- Connects a robot's last reducer to whatever tool it carries, here a 3D scanner.
- Reducer side: a flat output face of 52 mm with a centring recess, 24 mm wide and 2.5 mm deep, and six M3 threads on a 46.5 mm circle, usable to 5.5 mm. The fixed housing round this face is 70 mm across and stands 1 mm behind it.
- Tool side: ISO 9409-1-31.5-4-M5, which means a 40 mm spigot, a 20 mm bore, four M5 threads on 31.5 mm and a 5 mm dowel hole on the same circle.
- The tool reaches 3 mm back over the spigot with a neck of 50 mm outside diameter.
- The tool face may stand at most 12 mm ahead of the output face.
- Peak loads: 16 N m about the axis and 44 N m of tilt.
- Tools are changed now and then.
- Yearly need: 200.

The standard leaves only 1.7 mm of metal between the M5 threads and the spigot's edge, and those threads are used again and again. That calls for steel. I turn C45 from bar, drill it on the mill and blacken it.

The M3 screws must sit outside the spigot, so the flange gets a collar of 53 mm, 3 mm thick. Their heads clear the spigot by 0.5 mm. The height adds up from there: 3 mm of collar, 3 mm of screw head, 1 mm of air and 3 mm of tool overlap make 10 mm.

An M3 × 8 leaves 5 mm in the reducer's thread. At 44 N m of tilt the most loaded screw sees 4 × 44 / (6 × 0.0465) = 630 N, well under its preload of about 2 kN.

A 23.98 mm boss, 2 mm long, centres the flange in the reducer.

The part in CadQuery (millimetres):

```python
"""Tool flange."""

import math
import cadquery as cq

WRIST = 80  # J5 to the tool flange
CLEAR = {3: 3.4, 4: 4.5, 5: 5.5, 6: 6.6, 8: 9, 10: 11}
OUT_BOLTS = (46.5, 6, 3)  # J6 reducer output: bolt circle, count, screw
J6_OUT_X = 70
LEAD = 0.5  # lead-in of bores and spigots
TOOL_PCD, TOOL_SPIGOT, TOOL_BORE, TOOL_DOWEL, TOOL_COLLAR = 31.5, 40, 20, 5, (53, 3)
REAM_STOCK = 0.2


def drill_point(d):
    return d / 2 / math.tan(math.radians(59))


def turned(profile, origin=(0, 0, 0)):
    """A profile of (diameter, z) corners, revolved."""
    return (
        cq.Workplane("XZ", origin=origin)
        .polyline([(d / 2, z) for d, z in profile])
        .close()
        .revolve(360, (0, 0), (0, 1))
    )


top, (collar, thick) = WRIST - J6_OUT_X, TOOL_COLLAR
outside = [
    (TOOL_SPIGOT - 1, top),
    (TOOL_SPIGOT - 0.02, top - LEAD),
    (TOOL_SPIGOT - 0.02, thick),
    (collar, thick),
    (collar, 0),
    (23.98, 0),
    (23.98, -1.5),
    (23, -2),
]
inside = [
    (TOOL_BORE + 1, top),
    (TOOL_BORE, top - LEAD),
    (TOOL_BORE, top - 6),
    (12, top - 6),
    (12, -2),
]

# dowel hole, drilled and then reamed
drill = TOOL_DOWEL - REAM_STOCK
bottom = top - 6
dowel = turned(
    [
        (0, bottom - 0.6 - drill_point(drill)),
        (drill, bottom - 0.6),
        (drill, bottom),
        (TOOL_DOWEL, bottom),
        (TOOL_DOWEL, top),
        (0, top),
    ],
    origin=(0, TOOL_PCD / 2, 0),
)

out_pcd, out_count, out_screw = OUT_BOLTS
result = (
    turned(inside + outside[::-1])
    .faces(">Z")
    .workplane(origin=(0, 0, 0))
    # tool screws
    .polarArray(TOOL_PCD / 2, 45, 360, 4)
    .hole(5)
    # output screws
    .polarArray(out_pcd / 2, 180 / out_count, 360, out_count)
    .hole(CLEAR[out_screw])
    .cut(dowel)
)
```
